The hinged hood of a film sealer has a rectangular frame, and its left member joins front and rear members that are 20 mm wide, 30 mm high and cut at 45° at their ends; the frame measures 522 mm from front face to rear face, and 300 are built a year. Taken from this member's middle, underside and outer face, M4 screws hold a seal from below at 0 and ±206 mm, 10 mm in, and a clear cover from above at the same stations, 15 mm in, while three more hold a curtain from outside, 9 mm up, at 203 and 33 mm in front of the middle and 137 mm behind it. Air inside the hood reaches 250 °C, a spring lifts the hood's weight at every pack, and near the front left corner a magnet pulls down with 250 N, 22 mm in front of the frame.

A closed tube is stiff for its weight, which the hood's spring has to lift. This one is sawn from 20 x 30 x 2 mm mild steel tube, 522 mm long on the outside, with 45° mitres that match its neighbours and leave no open ends. It is welded into the frame and powder coated with it.

As an upper limit I let the member carry the whole magnet pull as a cantilever. At the rear pair of screw holes that is 250 N x 489 mm = 122 N m; the drilled section has about 1,130 mm³, which gives 108 MPa against a yield of 235.

The 2 mm wall holds nearly three M4 threads, enough for a seal, cover and curtain without nuts inside the tube. The threads are masked from the coating. The curtain's holes go through the outer wall only, so the wall facing the hot air stays whole.

The model, in OpenSCAD:

```openscad
// Hood tube left.

$fn = 96;
eps = 0.01;

MID_Y = 268;  // middle of the curtain, from the machine's front
HOOD_Y = [40, 562];
HOOD_D = HOOD_Y[1] - HOOD_Y[0];
FRAME_Z = 901;
FRAME_W = 20;
FRAME_H = 30;
FRAME_WALL = 2;
FRAME_SCREW_END = 55;
COVER_SCREW_LINE = 15;
CURTAIN_SCREW_Z = 910;
CURTAIN_SCREWS = [-170, 0, 170];

// Where the seal and the cover are screwed to a frame member, from its middle.
function frame_screws(length) = [FRAME_SCREW_END - length / 2, 0, length / 2 - FRAME_SCREW_END];

module centred(width, height, radius) {
    offset(r = radius)
        square([width - 2 * radius, height - 2 * radius], center = true);
}

module box_section(width, height, wall) {
    difference() {
        centred(width, height, wall + 1);
        centred(width - 2 * wall, height - 2 * wall, 1);
    }
}

// A frame member along X with both ends cut at 45 degrees; its section's u runs inward from the frame's outer edge.
module mitred(length) {
    intersection() {
        rotate([90, 0, 90])
            linear_extrude(length + 2, center = true)
                children();
        linear_extrude(100, center = true)
            polygon([[-length / 2 - 5, -5], [length / 2 + 5, -5], [0, length / 2]]);
    }
}

length = HOOD_D;
d = 4;
side_holes = [for (s = CURTAIN_SCREWS) [(HOOD_Y[0] + HOOD_Y[1]) / 2 - MID_Y - s, CURTAIN_SCREW_Z]];

difference() {
    mitred(length)
        translate([FRAME_W / 2, FRAME_H / 2])
            box_section(FRAME_W, FRAME_H, FRAME_WALL);

    for (s = frame_screws(length)) {
        translate([s, FRAME_W / 2, -eps])
            cylinder(d = 4, h = FRAME_H / 2 + eps);
        translate([s, COVER_SCREW_LINE, FRAME_H / 2])
            cylinder(d = 4, h = FRAME_H / 2 + eps);
    }

    for (hole = side_holes)
        translate([hole[0], -eps, hole[1] - FRAME_Z])
            rotate([-90, 0, 0])
                cylinder(d = d, h = FRAME_W / 2 + eps);
}
```
